The moving end of a cable chain has to ride with a machine's carriage, beside the block that holds its ball nut. Seen from the middle of the block's top face (16 mm along x, the travel, and 40 mm along y), M3 threads lie at y = -7 and -15 mm, and the chain's last link stands level at x = -13 to 17, 24 mm wide about y = -45, with screw holes at x = 7, y = -49.5 and -40.5; its floor is 2 mm thick and its M3 screws are 5 mm long. Chain and cables load it with up to 10 N, another part occupies the top face beyond y = 2.5, and 20 are made a year.

Block and link both want a level seat, so a flat L does the job without a bend. I laser-cut it from 3.04 mm stainless steel 304.

One leg covers the block's 16 mm width and runs outward from y = -1, clear of the neighbour on the top face. The foot of the L turns along the travel to x = 17, where the link ends, and is as wide as the link.

The thickness comes from the link's screws. They reach 3 mm past its floor, so 3.04 mm gives six turns of M3 thread with no loose nuts, and the tips do not stick out below. Sheet of 1.2 mm would give little more than two turns.

Strength is ample: 10 N acting 25 mm beyond the block's edge gives 250 / 24.6 mm³ = 10 MPa. Two 3.4 mm holes take the block's screws, and all corners are rounded to 2 mm.

The part in CadQuery (millimetres):

```python
"""Chain arm."""

import cadquery as cq

CLEARANCE = {2: 2.4, 2.5: 2.9, 3: 3.4, 4: 4.5, 5: 5.5, 6: 6.6}
SHEET_T = 3.04


def row(count, pitch, middle=0):
    return [middle + (i - (count - 1) / 2) * pitch for i in range(count)]


NUT_BLOCK_T = 16
X_NUT_X = -7
ARM_HOLES = (-15, -7)
LINK_W = 24
END_LINK_L, END_LINK_REACH, END_LINK_HOLES = 30, 20, row(2, 9)
X_CHAIN_Y = -45
X_CHAIN_PINS = (264, -20)


def make_chain_arm():
    half, root = NUT_BLOCK_T / 2, ARM_HOLES[1] + 6
    tip, near, far = X_CHAIN_PINS[1] + END_LINK_L - X_NUT_X, X_CHAIN_Y + LINK_W / 2, X_CHAIN_Y - LINK_W / 2
    return (
        cq.Workplane("XY")
        .polyline([(-half, root), (-half, far), (tip, far), (tip, near), (half, near), (half, root)])
        .close()
        .extrude(SHEET_T)
        .edges("|Z")
        .fillet(2)
        .faces(">Z")
        .workplane(origin=(0, 0, SHEET_T))
        .pushPoints([(0, y) for y in ARM_HOLES])
        .hole(CLEARANCE[3])
        .faces(">Z")
        .workplane(origin=(0, 0, SHEET_T))
        .pushPoints([(X_CHAIN_PINS[1] + END_LINK_REACH - X_NUT_X, X_CHAIN_Y + y) for y in END_LINK_HOLES])
        .hole(3)
    )


result = make_chain_arm()
```
